Four roller supports for an energy chain have to be fixed along the side of a robot track, at 1,060, 2,190, 3,050 and 3,910 mm from its left end, but the only threads at that height are M6 in the beam behind a thin guard, every 200 mm from 100 mm on, in a row 14 mm above the guard's lower edge. Each support is 50 mm wide, is held on that same row by two M6 screws 26 mm apart, and must have its back 15 mm off the guard's face; it hangs about 40 N of chain some 70 mm further out. A tray begins at 4,200 mm; 40 sets are built a year.

The supports do not fall on the 200 mm grid, so something must carry threads where the beam has none. One flat bar along the guard does this for all four, and its 15 mm thickness is also the distance they need.

The bar is S235, 25 × 15 mm, sawn to run from 850 to 4,150 mm, which ends it 50 mm before the tray. At 25 mm high it reaches 12.5 mm below the screw row and stays above the guard's edge.

Sixteen 6.6 mm holes pick up the beam's threads, so the same screws clamp bar and guard. The thread at 3,900 mm is left out, because the last support covers it. Eight M6 threads go right through for the supports. Their load is only 40 N × 70 mm = 2.8 N·m each.

The model, in FreeCAD:

```python
"""Support bar."""

import FreeCAD as App
import Part
from FreeCAD import Vector

PY = Vector(0, 1, 0)


def both(v, about=0):
    return (about - v, about + v)


MODULE, MODULES = 2000, 5
MODULE_X = [MODULE * (k + 0.5) for k in range(MODULES)]
BED_W = 800
GUARD_SCREW_X = range(-900, 901, 200)
GUARD_T = 2
CHAIN_Y = 488
TRAY_W = 140
TRAY_T = 2
SUPPORT_X = (1060, 2190, 3050, 3910)
IDLER_L = TRAY_W - 2 * TRAY_T
SUPPORT_T = 3
SUPPORT_W = 50
SUPPORT_BOLT_X = both(13)
CHEEK_Y = IDLER_L / 2 + SUPPORT_T
BAR_X, BAR_Y, BAR_H = (850, 4150), BED_W / 2 + GUARD_T, 25
BAR_T = CHAIN_Y - CHEEK_Y - BAR_Y
BAR_SCREW_X = [m + x for m in MODULE_X for x in GUARD_SCREW_X if BAR_X[0] < m + x < BAR_X[1] and all(abs(m + x - s) > SUPPORT_W * 0.7 for s in SUPPORT_X)]
BAR_HOLES = [(BAR_SCREW_X, 6.6), ([x + d for x in SUPPORT_X for d in SUPPORT_BOLT_X], 6)]


def drill(shape, *patterns):
    tools = [Part.makeCylinder(d / 2, BAR_T, Vector(x, 0, 0), PY) for xs, d in patterns for x in xs]
    return shape.cut(tools)


bar = Part.makeBox(BAR_X[1] - BAR_X[0], BAR_T, BAR_H, Vector(BAR_X[0], 0, -BAR_H / 2))
bar = drill(bar, *BAR_HOLES)

result = bar
Part.show(result)
```
